- Holds the battery under a toy quadcopter's hub. A parent slides the pack in and out from the tail, without tools and with under 10 N at the thumb. Heights are above the ground; +y is the nose.
- Pack: 34 wide, 70 long, 16 high, 52 g, soft, with leads at its tail end. It may swell slightly.
- Hub: flat underside at 41, with pilot holes for 2 x 8 tapping screws at (±22.5, ±30), each in a round recess 4.1 across and 0.9 deep.
- Stay at least 15 above the ground. In a very hard landing the arms bend and this piece may strike; the pack must not take the blow.
- Load: 2.6 N from the pack, at 5 g in any direction.
- 30,000 a year.

A soft pack needs a smooth bay with some room, here 0.8 mm larger than the pack each way. The side walls flare toward the tail and the floor's edge is bevelled, so the pack finds its way in.

The catch is a tongue cut free in the 1.6 mm floor, 20 wide and about 31 from root to thumb, with a 2 mm barb. Pressed down 3.6 mm, it takes 3 x 2,200 x 6.8 x 3.6 / 31³ = 5.4 N and lets the pack go. The strain is 0.9%, which ABS recovers from. A stirrup below stops the tongue at about 1%, which spares its root. But the thumb presses 11 mm beyond the stirrup's edge: 30 N there gives 30 x 11 / 8.5 = 39 MPa in the tongue over that edge, about where ABS yields. So the stop is good for a push of some 30 N, and a strong thumb can still bend or break the tab.

Two runners, 4 mm high, stand under the side walls. They reach down to 18.6 and meet the ground before the floor does.

Spigots, 3.8 across, locate the ears in the hub's recesses. The piece is injection moulded; only the gap over the stirrup needs a slide. Windows in the floor save weight.

CAD program (FreeCAD, mm):

```python
"""Battery cradle."""

import math
import FreeCAD as App
import Part
from FreeCAD import Vector

ROD_Z = 45
DRAFT = 1  # injection mouldings
SOCKET_BOTTOM = ROD_Z - 4
WALL = 1.4
BIG_CLEAR = 2.2
FRAME_XY = 30
CRADLE_SCREW_X = 22.5
CRADLE_SCREW_Y = FRAME_XY
SPIGOT_D = 3.8
SPIGOT_H = 0.8
EAR_W = 6.4
BATTERY_W, BATTERY_L, BATTERY_H, BATTERY_PLAY = 34, 70, 16, 0.8
BATTERY_Z = SOCKET_BOTTOM - BATTERY_PLAY - BATTERY_H
CRADLE_FLOOR, CRADLE_NOTCH_L, CRADLE_NOTCH_H = 1.6, 40, 10
CRADLE_BOTTOM = BATTERY_Z - CRADLE_FLOOR
CRADLE_WINDOW = (8, 12, 12, 38)
BAY_END = (BATTERY_L + BATTERY_PLAY) / 2
FLARE_L, FLARE_W, MOUTH_BEVEL = 7, 2, 1.1  # the pack finds its way in from 2 aside
RUNNER_H = 4  # in a hard landing two runners under the side walls meet the ground, not the floor under the pack
TONGUE_W, TONGUE_ROOT, TONGUE_TIP, TONGUE_SLOT, BARB_H = 20, -13, -45, 1.5, 2
STOP_Y, STOP_GAP = (-33, -27), 2


def slope(angle):
    return math.tan(math.radians(angle))


def corners(x, y):
    return [(x, y), (-x, y), (-x, -y), (x, -y)]


def drafted(width, length, x, y, z0, z1, angle):
    """A rectangular prism about (x, y) from z0 to z1. It has its full size at z0, and narrows toward z1."""
    wires = []
    for z in (z0, z1):
        inset = abs(z - z0) * slope(angle)
        points = [Vector(x + dx, y + dy, z) for dx, dy in corners(width / 2 - inset, length / 2 - inset)]
        wires.append(Part.makePolygon(points + points[:1]))
    return Part.makeLoft(wires, True, True)


def side_prism(points, width):
    """An outline seen from the side (y, z), drawn out along x to both sides."""
    outline = [Vector(-width / 2, y, z) for y, z in points]
    return Part.Face(Part.makePolygon(outline + outline[:1])).extrude(Vector(width, 0, 0))


def slot(p, q, d, height):
    """An upright prism with round ends, d across, about the centres p and q."""
    end = (q - p).normalize() * (d / 2)
    side = Vector(-end.y, end.x, 0)
    wire = Part.Wire([
        Part.LineSegment(p - side, q - side).toShape(),
        Part.Arc(q - side, q + end, q + side).toShape(),
        Part.LineSegment(q + side, p + side).toShape(),
        Part.Arc(p + side, p - end, p - side).toShape(),
    ])
    return Part.Face(wire).extrude(Vector(0, 0, height))


def boss(x, y, d, z0, z1, angle=DRAFT):
    """A round boss or pin, d across at z0, that narrows toward z1."""
    r0, r1 = d / 2, d / 2 - (z1 - z0) * slope(angle)
    return Part.makeCone(r0, r1, z1 - z0, Vector(x, y, z0))


def bay_outline(more, z):
    """The bay's outline at height z; the walls lean outward from BATTERY_Z up."""
    side, flare = (BATTERY_W + BATTERY_PLAY) / 2 + more, 1 if more else 1.2
    lean = (z - BATTERY_Z) * slope(DRAFT)
    a = math.atan2(FLARE_W, FLARE_L)
    tail_x = side + flare * FLARE_W + lean * (1 + math.sin(a)) / math.cos(a)
    tail_y = -BAY_END - flare * FLARE_L - lean
    x = side + lean
    bend_y = -BAY_END + lean * math.tan(a / 2)
    y = BAY_END + more + lean
    r = 0.6 + more + lean
    k = r * (1 - math.sqrt(0.5))

    def line(x0, y0, x1, y1):
        return Part.LineSegment(Vector(x0, y0, z), Vector(x1, y1, z)).toShape()

    return Part.Wire([
        line(tail_x, tail_y, x, bend_y),
        line(x, bend_y, x, y - r),
        Part.Arc(Vector(x, y - r, z), Vector(x - k, y - k, z), Vector(x - r, y, z)).toShape(),
        line(x - r, y, r - x, y),
        Part.Arc(Vector(r - x, y, z), Vector(k - x, y - k, z), Vector(-x, y - r, z)).toShape(),
        line(-x, y - r, -x, bend_y),
        line(-x, bend_y, -tail_x, tail_y),
        line(-tail_x, tail_y, tail_x, tail_y),
    ])


def cradle_bay(more, z0):
    """The battery's bay, which flares toward the tail, or with more the cradle's outside."""
    return Part.makeLoft([bay_outline(more, z0), bay_outline(more, SOCKET_BOTTOM)], True, True)


def stop_gap():
    """The room between the tongue and its stop."""
    width = TONGUE_W + 2 * TONGUE_SLOT
    return Part.makeBox(width, STOP_Y[1] - STOP_Y[0], STOP_GAP, Vector(-width / 2, STOP_Y[0], CRADLE_BOTTOM - STOP_GAP))


def make_battery_cradle():
    cradle = cradle_bay(WALL, CRADLE_BOTTOM)
    ears = [slot(Vector(-CRADLE_SCREW_X, y, SOCKET_BOTTOM - WALL), Vector(CRADLE_SCREW_X, y, SOCKET_BOTTOM - WALL), EAR_W, WALL)
            for y in (CRADLE_SCREW_Y, -CRADLE_SCREW_Y)]
    cradle = cradle.multiFuse(ears).removeSplitter()
    cradle = cradle.cut(cradle_bay(0, BATTERY_Z))

    # The floor ends in a bevel, between the flared walls
    mouth = side_prism([(-2 * BAY_END, CRADLE_BOTTOM), (-BAY_END, CRADLE_BOTTOM), (-BAY_END, BATTERY_Z - MOUTH_BEVEL),
                        (2.5 - BAY_END, BATTERY_Z), (-2 * BAY_END, BATTERY_Z)], 2 * BATTERY_W)
    cradle = cradle.cut(mouth.common(cradle_bay(0, CRADLE_BOTTOM))).removeSplitter()

    # notches in the sides
    top = (CRADLE_NOTCH_L + CRADLE_NOTCH_H) / 2
    low = top - CRADLE_NOTCH_H / slope(60)
    cradle = cradle.cut(side_prism([(-top, SOCKET_BOTTOM), (-low, SOCKET_BOTTOM - CRADLE_NOTCH_H),
                                    (low, SOCKET_BOTTOM - CRADLE_NOTCH_H), (top, SOCKET_BOTTOM)], 2 * BATTERY_W))

    runner_x = (BATTERY_W + BATTERY_PLAY + WALL - 0.2) / 2
    runners = [drafted(WALL, BATTERY_L - 2, x, 0, CRADLE_BOTTOM, CRADLE_BOTTOM - RUNNER_H, DRAFT) for x in (-runner_x, runner_x)]
    # the stirrup under the tongue
    stop = drafted(TONGUE_W + 2 * TONGUE_SLOT + 2 * CRADLE_FLOOR, STOP_Y[1] - STOP_Y[0], 0, sum(STOP_Y) / 2,
                   CRADLE_BOTTOM, CRADLE_BOTTOM - STOP_GAP - CRADLE_FLOOR, DRAFT)
    cradle = cradle.multiFuse(runners + [stop]).removeSplitter()
    cradle = cradle.cut(stop_gap())

    # windows, and the slots that free the tongue
    x, y, w, h = CRADLE_WINDOW
    for side in (1, -1):
        window = Part.makeBox(w, h, CRADLE_FLOOR, Vector(side * x - w / 2, y - h / 2, CRADLE_BOTTOM))
        window = window.makeFillet(3, [e for e in window.Edges if e.BoundBox.ZLength > CRADLE_FLOOR / 2])
        cradle = cradle.cut(window)
        slot_x = side * (TONGUE_W + TONGUE_SLOT) / 2
        cradle = cradle.cut(slot(Vector(slot_x, TONGUE_TIP + TONGUE_SLOT / 2, CRADLE_BOTTOM),
                                 Vector(slot_x, TONGUE_ROOT - TONGUE_SLOT / 2, CRADLE_BOTTOM), TONGUE_SLOT, CRADLE_FLOOR))

    # the catch; its ramp runs out in the thumb tab's bevelled end
    catch = side_prism([(STOP_Y[1], CRADLE_BOTTOM), (STOP_Y[1], BATTERY_Z), (-BAY_END, BATTERY_Z), (-BAY_END, BATTERY_Z + BARB_H),
                        (-BAY_END - 1, BATTERY_Z + BARB_H), (TONGUE_TIP + 1.5, BATTERY_Z), (TONGUE_TIP, BATTERY_Z - MOUTH_BEVEL),
                        (TONGUE_TIP, CRADLE_BOTTOM)], TONGUE_W)
    cradle = cradle.fuse(catch).removeSplitter()

    for x, y in corners(CRADLE_SCREW_X, CRADLE_SCREW_Y):
        cradle = cradle.fuse(boss(x, y, SPIGOT_D, SOCKET_BOTTOM, SOCKET_BOTTOM + SPIGOT_H, 5 * DRAFT))
        cradle = cradle.cut(Part.makeCylinder(BIG_CLEAR / 2, 2 * WALL, Vector(x, y, SOCKET_BOTTOM - WALL)))
    return cradle.removeSplitter()


result = make_battery_cradle()
Part.show(result)
```
